Three servo rods raise and tilt this ring, which doesn't turn; a rotating ring inside it passes the motion to a helicopter's blades. Datum: the mast's axis and the plane of the rods' balls.

- Bearings: two, 37 mm outside, stacked from 8.5 to 16.5 mm below the plane. They go in from above, under a keeper with four M2.5 screws on a 21.2 mm radius.
- Rods: balls at 48 mm radius, 120° apart, with tangential M2.5 screws. Each ball seats 5 mm from its centre.
- Anti-turn pin: an M3 shoulder screw, radial, in the ball plane, 90° from the first rod. It seats 47 mm out.
- Inside, arms sweep a 38.5 mm radius within 4 mm of the plane.
- Anything over 14 mm below the plane must pass a hole of 45 mm radius, 55 mm at the rods.
- Load: 16 N a rod, 230 N at stall.
- 150 a year, outdoors.

The bearings lie below the ball plane and rotating arms sweep between them and the rods. The three arms therefore leave the ring low, pass under the sweep and rise to the plane outside it. That form is milled from solid 7075-T6.

The ring is 50 mm across and 9 mm high. Its seat of 36.99 mm holds both bearings tight, down to a 1 mm floor with a 35 mm hole. Between seat and rim there is room for the keeper's M2.5 threads.

Each arm is 5 mm thick. At stall, 230 N acts 23 mm outside the ring: 5,290 N mm on a 5 x 9 mm section is about 78 MPa in bending. The ball's centre lies 7.5 mm beside the arm's middle, so 1,725 N mm also twists the arm, for about 32 MPa of shear. Together they come to less than 100 MPa, which 7075 takes easily.

A fourth arm, 7 mm wide, rises between 40 and 47 mm from the axis and is threaded through its full 7 mm. The pin has a bare neck of 1.5 mm under its shoulder, so 5.5 mm of its M3 thread engages.

The part in OpenSCAD (millimetres):

```openscad
// Outer swash ring.

$fn = 96;
eps = 0.01;

PITCH = 0.45;  // coarse thread, M2.5
LEAD_IN = 0.4;
BEARING_PRESS = 0.01;  // the seats come out as fit M7; the rings go in with retaining compound
CORNER = 3.5;  // inside corners of milled pockets
SERVO_ANGLES = [0, 120, 240];
GUIDE_ARM_Y = [40, 47];
OUTER_R = 48;
BALL_STAND = 5;
LUG_T = 5;
SWASH_BEARING = [30, 37, 4];
SWASH_RING_D = 50;
SWASH_RING_Z = [-17.5, -8.5];
OUTER_KEEPER = [35, 47.5, 21.2, 4];

low = SWASH_RING_Z[0];
top = SWASH_RING_Z[1];
root = [[40, low, 6], [20, low, 0], [20, top, 0]];

// The points of a corner p between a and b, rounded by r.
function corner(a, p, b, r) =
    r == 0 ? [p] :
    let (
        u = (a - p) / norm(a - p),
        v = (b - p) / norm(b - p),
        half = acos(u * v) / 2,
        centre = p + (u + v) / norm(u + v) * r / sin(half),
        from = p + u * r / tan(half) - centre,
        start = atan2(from[1], from[0]),
        sweep = (180 - 2 * half) * sign(cross(-u, v)),
        steps = ceil($fn * abs(sweep) / 360)
    )
    [for (i = [0:steps])
        centre + r * [cos(start + sweep * i / steps), sin(start + sweep * i / steps)]];

// A polygon with rounded corners; the third number in a point is that corner's own radius.
module outline(points) {
    n = len(points);
    xy = [for (p = points) [p[0], p[1]]];
    polygon([for (i = [0:n - 1])
        each corner(xy[(i + n - 1) % n], xy[i], xy[(i + 1) % n], points[i][2])]);
}

// A blind thread, and the tap drill's hole beyond it.
module tapped(size, depth) {
    core = (size - PITCH) / 2;
    end = depth + 2 * PITCH;
    rotate_extrude()
        polygon([
            [0, eps], [size / 2, eps], [size / 2, -depth],
            [core, -depth], [core, -end], [0, -end - core / tan(59)]
        ]);
}

// It sweeps up to the plane of the rods' balls.
module arm() {
    translate([0, BALL_STAND + LUG_T, 0])
        rotate([90, 0, 0])
            linear_extrude(LUG_T)
                difference() {
                    union() {
                        outline(concat(root, [
                            [37, top, 4],
                            [OUTER_R - 5 * cos(32), 5 * sin(32), 0],
                            [OUTER_R + 5 * cos(38), -5 * sin(38), 0]
                        ]));
                        translate([OUTER_R, 0]) circle(5);
                    }
                    translate([OUTER_R, 0]) circle(d = 2.5);
                }
}

// Sharp inside corners are rounded, as the cutter leaves them.
module plan() {
    offset(r = -CORNER) offset(delta = CORNER) {
        circle(d = SWASH_RING_D, $fn = 192);
        for (a = SERVO_ANGLES)
            rotate(a) translate([0, BALL_STAND]) square([34, LUG_T]);
        translate([-3.5, 0]) square([7, 34]);
    }
}

// For the anti-turn pin.
module guide_arm() {
    rotate([90, 0, 90])
        linear_extrude(7, center = true)
            outline(concat(root, [
                [35, top, 4],
                [GUIDE_ARM_Y[0], -4, 4],
                [GUIDE_ARM_Y[0], 4, 0],
                [GUIDE_ARM_Y[1], 4, 0],
                [GUIDE_ARM_Y[1], -10, 0]
            ]));
}

module bearing_seat() {
    r = (SWASH_BEARING[1] - BEARING_PRESS) / 2;
    depth = 2 * SWASH_BEARING[2];
    translate([0, 0, top - depth])
        cylinder(r = r, h = depth + eps, $fn = 192);
    translate([0, 0, top - LEAD_IN])
        cylinder(r1 = r, r2 = r + LEAD_IN + eps, h = LEAD_IN + eps, $fn = 192);
    translate([0, 0, low - eps])
        cylinder(r = SWASH_BEARING[1] / 2 - 1, h = top - low + 2 * eps, $fn = 192);
}

difference() {
    union() {
        translate([0, 0, low]) linear_extrude(top - low) plan();
        for (a = SERVO_ANGLES) rotate(a) arm();
        guide_arm();
    }

    translate([0, GUIDE_ARM_Y[1] + eps, 0])
        rotate([90, 0, 0]) cylinder(d = 3, h = 8 + eps);

    bearing_seat();

    for (k = [0:OUTER_KEEPER[3] - 1])
        rotate(k * 360 / OUTER_KEEPER[3] + 45)
            translate([0, OUTER_KEEPER[2], top]) tapped(2.5, 5.5);
}
```
